A tunnelling machine's jacking frame has two level rails, 40 mm wide and 2,250 mm long, with their tops 360 mm below the tunnel axis and their inner edges 149 mm to each side of it. Each has four M8 holes along the middle of its top, tapped 18 mm deep, at 150, 800, 1,450 and 2,100 mm from its front end. A 780 mm steel head slides in on the bare rails; after that this part must carry 760 mm concrete pipes of 830 kg, on the same axis within 1 mm, while they slide along it at up to 450 mm/min. It is fitted by hand in a wet, gritty shaft and removed before the next launch, nothing may stand above its running surface, and a pushing plate passes 20 mm above the rail tops; we need 24 a year, two for each machine.

The thickness follows from the two circles. Over the rail's inner edge the head's axis stands √(390² − 149²) = 360.4 mm up, the pipe's only √(380² − 149²) = 349.6 mm. The difference is 10.8 mm, so 10 mm flat bar brings the axes within 0.85 mm and leaves 10 mm under the pushing plate. Hot-rolled flat may be 0.5 mm thin, which would put the axes 1.3 mm apart; bright-drawn flat is at most 0.09 mm thin and keeps them within 0.94 mm.

Bright-drawn S355 bar, 40 mm wide like the rail, is simply sawn to 2,250 mm and drilled. Four countersunk M8 screws, 650 mm apart, hold it and sit flush. The pipe touches the inner edge, 20 mm from the screw line, so it misses the 18 mm countersinks. Each strip carries about 4.4 kN; even at a friction of 0.5 the drag is 2.2 kN, or 0.55 kN a screw.

The model, in FreeCAD:

```python
"""Rail strip. x runs back from the rail's front end along its middle, z up from the rail's top, which lies 360 mm below the tunnel axis."""

import FreeCAD as App
import Part
from FreeCAD import Vector

CLEAR = {3: 3.4, 4: 4.5, 5: 5.5, 6: 6.6, 8: 9, 10: 11, 12: 13.5, 16: 17.5, 20: 22, 24: 25}
LEAD_IN = 1
PIPE_RAIL_T = 40
PIPE_RAIL_L = 2250
STRIP_T, STRIP_SCREWS = 10, (150, 800, 1450, 2100)  # screwed on after the launch, they lift the thinner pipe to the same axis


def drill(shape, places, d, depth):
    """Holes that go in along -z of each place."""
    return shape.cut([Part.makeCylinder(d / 2, depth, place - Vector(0, 0, depth)) for place in places])


def countersink(shape, places, m, depth):
    """Clearance holes for ISO 10642 screws."""
    shape = drill(shape, places, CLEAR[m], depth)
    r = 1.12 * m + LEAD_IN
    return shape.cut([Part.makeCone(0, r, r, place + Vector(0, 0, LEAD_IN - r)) for place in places])


def flat_plate(length, width, thickness):
    return Part.makeBox(length, width, thickness, Vector(0, -width / 2, 0))


strip = flat_plate(PIPE_RAIL_L, PIPE_RAIL_T, STRIP_T)
strip = countersink(strip, [Vector(x, 0, STRIP_T) for x in STRIP_SCREWS], 8, STRIP_T)

result = strip
Part.show(result)
```
